A servo motor needs a rear bracket that carries the shaft's rear bearing and the encoder, and keeps out water jets. Measured from the housing's end face, it enters a 160 mm bore, 8 mm deep, held by four M8 bolts on a 180 mm circle, at 60° and every 90° from there, counted anticlockwise from the right as seen from the shaft's output end; it follows the housing's outline, a 174 mm barrel with four lands 178 mm across, 107 mm wide above and below and 105 mm at the sides, which leaves the corners free for the motor's mounting bolts; the 62 x 16 mm bearing lies 13 to 29 mm inside, carries 630 N across and must slide, with 2.5 mm behind it for a wave washer. A 19 mm coupling, already on the shaft when the bracket goes on, turns on the axis from 2.5 mm inside that face to 19.5 mm behind it, and its two rear set screws, 16 mm behind it, are tightened from above and from the left in the same view once the encoder is on; an encoder of 89.96 mm diameter seats 29 mm behind it with three M4 screws on an 81 mm circle, one level with the axis on the right in that view, and a cover closes at 11.5 mm with four M4 screws on a 130 mm circle at the M8 angles, centred by screw bosses 58 mm from the axis; 3,000 a year.

One piece has to line up housing, bearing, encoder and cover, so it is an A380 die casting turned from both sides. Casting gives the ribs, pockets and mounts; turning gives the seats.

The spigot is 159.95 mm across and 7 mm long, with an O-ring groove. The bearing bore is 62.015 mm, so the outer ring can slide, and its shoulder leaves the 2.5 mm for the washer. Eight ribs stiffen the floor, 4.4 to 5 mm thick, between bearing boss and spigot; the core under one encoder mount cuts through one of them beside the boss.

Three mounts stand 17.5 mm behind the cover's face and leave gaps between them, through which the coupling's two rear screws can be reached; the front two are tightened on the shaft before the bracket goes on. A turned lip on each, 2.5 mm high on a 90 mm circle, centres the encoder. Four lugs turned to 57.7 mm radius centre the cover with 0.3 mm of play. The M8 heads sit on steps where the rim is 7 mm thick.

The part in build123d (millimetres):

```python
"""Rear bracket.

Z = 0 is the housing's end face; Z points into the housing, and Y is up. FRAME_FRONT, FRAME_REAR, REAR_BEARING_AT and
DECK_AT are stations from the flange face at the motor's front, negative toward the rear.
"""

import functools
import math
from build123d import *

STOCK = 0.6  # left on machined faces of die castings
DRAFT, POCKET_DRAFT, CORE_DRAFT = 1.5, 2, 3
CAST_FILLET, ROOT_R = 1.5, 0.8
LEAD = 0.5  # lead-in chamfer
PITCH = {2.5: 0.45, 3: 0.5, 4: 0.7, 6: 1, 8: 1.25}
CLEAR = {3: 3.4, 4: 4.5, 6: 6.6, 8: 9}
FLANGE_DRAFT = 1
FLANGE_DIAGONAL = 229
BOLT_PCD = 180
BOLT_ANGLE = 60
BRACKET_WALL = 5
RIB_W = 4
RIM_W = 3
FRAME_FRONT, FRAME_L = -20.5, 174
FRAME_REAR = FRAME_FRONT - FRAME_L
FRAME_W, BARREL_D, TOP_LAND, SIDE_LAND = 178, 174, 107, 105
NOTCH_BLEND = 5
EDGE_R = 0.6
SPIGOT_D, SPIGOT_BORE, SPIGOT_L, SPIGOT_PLAY = 160, 152, 7, 0.05
O_GROOVE_D, O_GROOVE_W, O_GROOVE_FROM = 156.8, 2.7, 2.3
REAR_T, REAR_STEP_R, REAR_STEP_T = 11.5, 8, 7  # the bolt heads stand on sunken steps
COVER_W = 132
COVER_PCD = 130
COVER_BOSS_D = 14
COVER_TAP = 8.5
COVER_DRILL = 11
BOSS_D, BOSS_TOP = 10, 3  # behind the cover's screws
LUG_L, LUG_W, LUG_H, LUG_PLAY = 16, 4.5, 4, 0.3  # four turned lugs centre the gasket, and the cover by its screw bosses
LUG_R = (COVER_PCD - COVER_BOSS_D) / 2 - LUG_PLAY
REAR_BEARING, REAR_BEARING_AT = (30, 62, 16), -181.5  # 6206
BEARING_PLAY = 0.015
REAR_HOLE_D = 26
WAVE_ROOM = 2.5
DECK_AT = -229.5
ENCODER_D = 90
ENCODER_T = 6
ENCODER_PCD = 81
ENCODER_SCREWS = 3
POST_FROM, POST_TO, POST_W, POST_LIP, POST_TAP, POST_DRILL = 35.5, 49, 8.6, 2.5, 9.5, 12
POST_SEAT = DECK_AT + ENCODER_T - FRAME_REAR


def polar(radius, angle, z=0):
    return Vector(radius * math.cos(math.radians(angle)), radius * math.sin(math.radians(angle)), z)


def circle_of(diameter, count, first=0):
    """Evenly spaced (x, y) on a pitch circle."""
    return [tuple(polar(diameter / 2, first + k * 360 / count))[:2] for k in range(count)]


BOLTS = circle_of(BOLT_PCD, 4, BOLT_ANGLE)
COVER_SCREWS = circle_of(COVER_PCD, 4, BOLT_ANGLE)
POSTS = circle_of(ENCODER_PCD, ENCODER_SCREWS)


def lean(depth, angle=DRAFT):
    """How far a drafted wall moves over its depth."""
    return abs(depth) * math.tan(math.radians(angle))


def half_section(*points):
    """A profile to revolve about Z. A third number rounds that corner."""
    with BuildSketch() as section:
        Polygon(*[p[:2] for p in points], align=None)
        for r, z, radius in (p for p in points if len(p) == 3):
            fillet(section.vertices().sort_by_distance((r, z))[0], radius)
    return Plane.XZ * section.sketch


def bore_section(profile):
    """All that lies between a profile and the axis."""
    return half_section((0, profile[0][1]), *profile, (0, profile[-1][1]))


def ring(outside, bore, z=0):
    with BuildSketch(Plane.XY.offset(z)) as sketch:
        Circle(outside / 2)
        Circle(bore / 2, mode=Mode.SUBTRACT)
    return sketch.sketch


def drafted(sketch, start, end, angle=DRAFT, nose=0):
    """A sketch extruded from z = start to z = end, narrowing on the way; nose rounds its end."""
    prisms = []
    for face in sketch.faces():
        with BuildPart() as prism:
            extrude(face, amount=abs(end - start), dir=(0, 0, 1))
            draft([side for side in prism.faces() if abs(side.normal_at().Z) < 0.5], Plane.XY, angle)
            if nose:
                fillet(prism.edges().group_by(Axis.Z)[-1], nose)
            if end < start:
                mirror(about=Plane.XY, mode=Mode.REPLACE)
        prisms.append(Pos(0, 0, start) * prism.solid())
    return Part(prisms)


def notched_square(width, top, side, barrel, corner):
    """The motor's outline: a barrel with four lands, whose notches clear the mounting bolts."""
    with BuildSketch() as outline:
        Rectangle(top, width)
        Rectangle(width, side)
        Circle(barrel / 2)
        fillet([v for v in outline.vertices() if abs(math.hypot(v.X, v.Y) - barrel / 2) < 0.01], NOTCH_BLEND)
        if corner:
            fillet([v for v in outline.vertices() if max(abs(v.X), abs(v.Y)) > width / 2 - 0.01], corner)
    return outline.sketch


def sharp_corners(sketch):
    ends = [(edge @ t, edge % t) for edge in sketch.edges() for t in (0, 1)]
    ways = {v: [way for at, way in ends if (at - Vector(v)).length < 0.001] for v in sketch.vertices()}
    return [v for v, (a, b) in ways.items() if a.cross(b).length > 0.05]


def tapped_hole(d, thread, drill):
    """A blind tapped hole that goes down from z = 0."""
    core = (d - PITCH[d]) / 2
    with BuildPart() as hole:
        revolve(half_section((0, 0), (d / 2, 0), (d / 2, -thread), (core, -thread), (core, -drill), (0, -drill - lean(core, 20))), Axis.Z)
    return hole.part


def spigot_profile(seat, way):
    """A bracket's spigot from its end to its seat; way is the side on which it stands."""
    r, end = (SPIGOT_D - SPIGOT_PLAY) / 2, seat + way * SPIGOT_L
    return [(SPIGOT_BORE / 2 - 1, end), (r - LEAD, end), (r, end - way * LEAD), (r, seat), (FLANGE_DIAGONAL / 2 - 8, seat)]


def spigot_waste(seat, way):
    """What the lathe takes off round a spigot, with the O-ring's groove."""
    inner, nose, lead, root, outer = spigot_profile(seat, way)
    near, far = seat + way * O_GROOVE_FROM, seat + way * (O_GROOVE_FROM + O_GROOVE_W)
    groove = [(root[0], far), (O_GROOVE_D / 2, far), (O_GROOVE_D / 2, near), (root[0], near)]
    return half_section(inner, nose, lead, *groove, root, outer, (outer[0], inner[1] + way), (inner[0], inner[1] + way))


def core_pins(places, d, start, end, angle=POCKET_DRAFT):
    """Tapered pins of a die, which leave stock in holes that are drilled to d."""
    with BuildSketch() as pins:
        with Locations(*places):
            Circle((d - STOCK) / 2)
    return drafted(pins.sketch, start, end, angle)


REAR_BOSS_END = REAR_BEARING_AT + REAR_BEARING[2] + 1 - FRAME_REAR
REAR_SHOULDER = REAR_BEARING_AT - WAVE_ROOM - FRAME_REAR
REAR_SEAT_R = (REAR_BEARING[1] + BEARING_PLAY) / 2
REAR_BEARING_BORE = [(REAR_SEAT_R + 1, REAR_BOSS_END), (REAR_SEAT_R, REAR_BOSS_END - 1), (REAR_SEAT_R, REAR_SHOULDER), (REAR_HOLE_D / 2 - 1, REAR_SHOULDER)]
POST_REGISTER = [(ENCODER_D / 2 + LEAD, POST_SEAT - POST_LIP), (ENCODER_D / 2, POST_SEAT - POST_LIP + LEAD), (ENCODER_D / 2, POST_SEAT), (POST_FROM - 2, POST_SEAT)]
LUG_TOP = -REAR_T - LUG_H
COVER_SEAT = [(LUG_R - 2 * LEAD, LUG_TOP - LEAD), (LUG_R, LUG_TOP + LEAD), (LUG_R, -REAR_T), (FLANGE_DIAGONAL / 2 - 8, -REAR_T)]


def bolt_steps(radius):
    with BuildSketch() as steps:
        with PolarLocations(0, 4):
            with Locations((BOLTS[0][0] - radius, BOLTS[0][1] - radius)):
                RectangleRounded(4 * radius, 4 * radius, radius, align=Align.MIN)
    return steps.sketch


def rim_pockets():
    """The rear bracket's rim is cored from behind"""
    with BuildSketch() as pockets:
        add(notched_square(FRAME_W - 2 * RIM_W, TOP_LAND - 2 * RIM_W, SIDE_LAND - 2 * RIM_W, BARREL_D + 1 - 2 * RIM_W, 0))
        Circle(SPIGOT_D / 2 + 1, mode=Mode.SUBTRACT)
        add(bolt_steps(REAR_STEP_R + RIM_W), mode=Mode.SUBTRACT)
        fillet(sharp_corners(pockets), 1.2)
    return pockets.sketch


def post_pins():
    """They core the roots of the encoder's mounts"""
    return core_pins(POSTS, POST_W - 2, 0, -REAR_T - STOCK - 1, CORE_DRAFT)


@functools.cache
def rear_bracket_casting():
    back, floor, boss_end, shoulder = -REAR_T - STOCK, BRACKET_WALL - REAR_T - STOCK, REAR_BOSS_END + STOCK, REAR_SHOULDER + STOCK
    spigot, spigot_end, web = SPIGOT_D / 2 + STOCK, SPIGOT_L + STOCK, REAR_SHOULDER - RIB_W
    boss, bearing = REAR_SEAT_R + BRACKET_WALL - 1, REAR_SEAT_R - STOCK / 2
    with BuildPart() as casting:
        add(drafted(notched_square(FRAME_W + 0.5, TOP_LAND + 1, SIDE_LAND + 1, BARREL_D + 1, 2), STOCK, back))
        fillet(casting.edges().group_by(Axis.Z)[0], CAST_FILLET)
        add(drafted(bolt_steps(REAR_STEP_R), back, -REAR_STEP_T, CORE_DRAFT), mode=Mode.SUBTRACT)
        add(drafted(rim_pockets(), back, STOCK - BRACKET_WALL, CORE_DRAFT, EDGE_R), mode=Mode.SUBTRACT)
        Cylinder(SPIGOT_D / 2 - 2, 4 * REAR_T, mode=Mode.SUBTRACT)
        # Spigot, floor and bearing boss
        revolve(half_section(
            (spigot + lean(SPIGOT_L), back), (spigot + lean(SPIGOT_L), STOCK), (spigot, spigot_end), (SPIGOT_BORE / 2, spigot_end),
            (SPIGOT_BORE / 2 - lean(spigot_end - floor, CORE_DRAFT), floor, 2), (boss + lean(boss_end - floor, 2), floor, 2), (boss, boss_end),
            (bearing, boss_end), (bearing - lean(boss_end - shoulder, 2), shoulder, 1), (REAR_HOLE_D / 2, shoulder),
            (REAR_HOLE_D / 2 + lean(shoulder - web, 5), web), (REAR_SEAT_R - lean(web - back, CORE_DRAFT), web, 2), (REAR_SEAT_R, back, 3)), Axis.Z)
        # Ribs, and bosses for the cover's screws
        with BuildSketch(Plane.XY.offset(floor)):
            with PolarLocations((boss + SPIGOT_BORE / 2) / 2, 8, BOLT_ANGLE):
                Rectangle(SPIGOT_BORE / 2 - boss + 2, RIB_W + 0.5)
        extrude(amount=-floor, taper=CORE_DRAFT)
        fillet(casting.edges(Select.NEW), ROOT_R)
        with BuildSketch(Plane.XY.offset(floor)):
            with Locations(*COVER_SCREWS):
                Circle(BOSS_D / 2)
        extrude(amount=BOSS_TOP - floor, taper=CORE_DRAFT)
        # The encoder's mounts and the cover's lugs
        with BuildSketch(mode=Mode.PRIVATE) as posts:
            with PolarLocations((POST_FROM + POST_TO) / 2, ENCODER_SCREWS):
                RectangleRounded(POST_TO - POST_FROM + 1, POST_W, 3)
        add(drafted(posts.sketch, back, POST_SEAT - POST_LIP - STOCK, FLANGE_DRAFT))
        with BuildSketch(mode=Mode.PRIVATE) as lugs:
            with PolarLocations(LUG_R + STOCK - LUG_W / 2, len(COVER_SCREWS), BOLT_ANGLE):
                RectangleRounded(LUG_W, LUG_L, 1)
        add(drafted(lugs.sketch, back, LUG_TOP, 2 * CORE_DRAFT))
        level = casting.edges().filter_by_position(Axis.Z, back - 0.01, back + 0.01)
        fillet([edge for edge in level if POST_FROM - 1 < math.hypot((edge @ 0.5).X, (edge @ 0.5).Y) < COVER_W / 2], EDGE_R)
        add([core_pins(BOLTS, CLEAR[8], -REAR_STEP_T, STOCK, CORE_DRAFT),
             core_pins(COVER_SCREWS, 4 - PITCH[4], back, floor, CORE_DRAFT), post_pins()], mode=Mode.SUBTRACT)
    return casting.part


with BuildPart() as bracket:
    add(rear_bracket_casting())
    revolve(spigot_waste(0, 1), Axis.Z, mode=Mode.SUBTRACT)
    extrude(ring(ENCODER_D, REAR_HOLE_D, REAR_BOSS_END), amount=1, mode=Mode.SUBTRACT)
    revolve(bore_section(REAR_BEARING_BORE), Axis.Z, mode=Mode.SUBTRACT)
    extrude(ring(2 * POST_TO + 4, REAR_HOLE_D, POST_SEAT - POST_LIP), amount=-1, mode=Mode.SUBTRACT)
    revolve(bore_section(POST_REGISTER), Axis.Z, mode=Mode.SUBTRACT)
    revolve(half_section(*COVER_SEAT, (COVER_SEAT[-1][0], COVER_SEAT[0][1])), Axis.Z, mode=Mode.SUBTRACT)
    with Locations(*BOLTS):
        Hole(CLEAR[8] / 2, REAR_T)
    cover_hole, post_hole = tapped_hole(4, COVER_TAP, COVER_DRILL), tapped_hole(4, POST_TAP, POST_DRILL)
    with Locations(*[Location((x, y, -REAR_T), (180, 0, 0)) for x, y in COVER_SCREWS]):
        add(cover_hole, mode=Mode.SUBTRACT)
    with Locations(*[Location((x, y, POST_SEAT), (180, 0, 0)) for x, y in POSTS]):
        add(post_hole, mode=Mode.SUBTRACT)

result = bracket.part
```
